Air is drawn down through a fuel cell stack by two fans; this duct joins them. Two an aircraft, 80 a year.

Datum: the stack's centre in plan, y along it, z = 0 on the housing floor. The cells' underside, 118 by 156 mm, is at z = 14. The fans hang under the floor at y = ±46, with 88 mm openings. Their 3.5 mm tapping screws come up 9.4 mm through the floor at (41.25, 87.25), (-41.25, 4.75), (41.25, -4.75) and (-41.25, -87.25), and need something to bite in. End plates at y = ±80 to ±92 have ears down to z = 3 within x = ±35, and M3 threads facing down at (±50, ±86). Insulating sheets on the plates' inner faces, at y = ±79 to ±80, hang down to z = 11, and to z = 3 within x = ±37. The plate at +y moves 2 mm either way as the stack settles, and its sheet goes with it. Tie rods 5 mm thick run along x = ±30 at z = 8; behind the +y plate, from y = 92.8, they carry disc springs 12 mm across, which reach down to z = 2. The housing has no other hold: it hangs from the end plates by its two ducts. Flow is 0.055 m³/s, at up to 60 °C.

The duct has 14 mm of height in which to turn a rectangular outlet into two round ones. I make it a shallow open box, 118 by 154 mm, with 2.5 mm walls and floor. The floor has two 88 mm openings, trimmed where they would cut the end walls. The tie rods cross it in notches 6 mm wide. Two more, 8 mm wide in the floor's rear edge, clear the rods' springs.

Four posts of 8 mm, 12 mm high with 2.7 mm holes, give the fans' screws their bite. The same screws then hold fan, housing floor and duct together.

The floor runs on under the end plates, where blocks carry the M3 screws with sunk heads. The front pair sits in round holes and fixes the duct. The rear pair sits in slots along y, so the plate can slide without bending the box.

Posts, notches and stepped slots in one thin box suit powder printing in PA12, which needs no supports and stands 60 °C air.

The model, in CadQuery:

```python
"""Shroud. It seals the cells' outlet face to the fans. Its rear screws lie in slots, and slip as the stack settles."""

import cadquery as cq

M3_CLEAR = 3.4
BOX_Z = (270, 356)
BOX_T = 1
STACK_Z = 285
PACK_W = 118
PACK_LEN = 156
SHEET_T = 1
END_T = 12
ROD_X = 30
ROD_OFF = 6
STACK_FLOAT = 2
END_AT = PACK_LEN / 2 + 2 * SHEET_T
SHROUD_SCREW_X = 50
SHROUD_WALL = 2.5
FAN = 92
FAN_HOLES = 82.5
FAN_BORE = 88
FAN_SCREWS = [(s * FAN_HOLES / 2, s * FAN_HOLES / 2) for s in (-1, 1)]
SHROUD_H = STACK_Z - BOX_Z[0] - BOX_T


def post(d, height, spots):
    """Upright rounds, or holes."""
    return cq.Workplane("XY").pushPoints(spots).circle(d / 2).extrude(height)


def block(x0, x1, y0, y1, z0, z1):
    return cq.Workplane("XY", origin=(x0, y0, z0)).box(x1 - x0, y1 - y0, z1 - z0, centered=False)


def rounded(x0, x1, y0, y1, z0, z1, radius):
    return block(x0, x1, y0, y1, z0, z1).edges("|Z").fillet(radius)


SHROUD_SCREWS = [(s * SHROUD_SCREW_X, t * (END_AT + END_T / 2)) for s in (-1, 1) for t in (-1, 1)]

half, x, y, wall = END_AT + END_T, PACK_W / 2, PACK_LEN / 2 - 1, SHROUD_WALL
screws = [(u, v + t * FAN / 2) for t in (-1, 1) for u, v in FAN_SCREWS]

part = (
    rounded(-x, x, -half - 1, half + 1, 0, wall, 3)
    .union(rounded(-x, x, -y, y, 0, SHROUD_H, 3))
    .cut(rounded(wall - x, x - wall, wall - y, y - wall, wall, wall + SHROUD_H, 2))
    .union(post(8, SHROUD_H - 2, screws))
)
for u in (-SHROUD_SCREW_X, SHROUD_SCREW_X):
    part = part.union(block(u - 5, u + 5, -half - 1, -END_AT - 0.5, 0, SHROUD_H))
    part = part.union(block(u - 5, u + 5, END_AT + STACK_FLOAT, half + 1, 0, SHROUD_H))

bores = post(FAN_BORE, wall, [(0, -FAN / 2), (0, FAN / 2)])
part = part.cut(bores.intersect(block(-x, x, wall - y, y - wall, 0, wall)))

for s in (-1, 1):
    part = part.cut(block(s * ROD_X - 3, s * ROD_X + 3, -y, y, SHROUD_H - ROD_OFF - 3, SHROUD_H))
    part = part.cut(block(s * ROD_X - 4, s * ROD_X + 4, half - STACK_FLOAT, half + 1, 0, wall))

part = part.cut(post(2.7, SHROUD_H - 2, screws))
for d, depth in ((M3_CLEAR, SHROUD_H), (6, SHROUD_H - 5)):
    slots = (
        cq.Workplane("XY")
        .pushPoints([(u, v - 1) for u, v in SHROUD_SCREWS[1::2]])
        .slot2D(2 * STACK_FLOAT + 2 + d, d, 90)
        .extrude(depth)
    )
    part = part.cut(post(d, depth, SHROUD_SCREWS[0::2])).cut(slots)

result = part
```
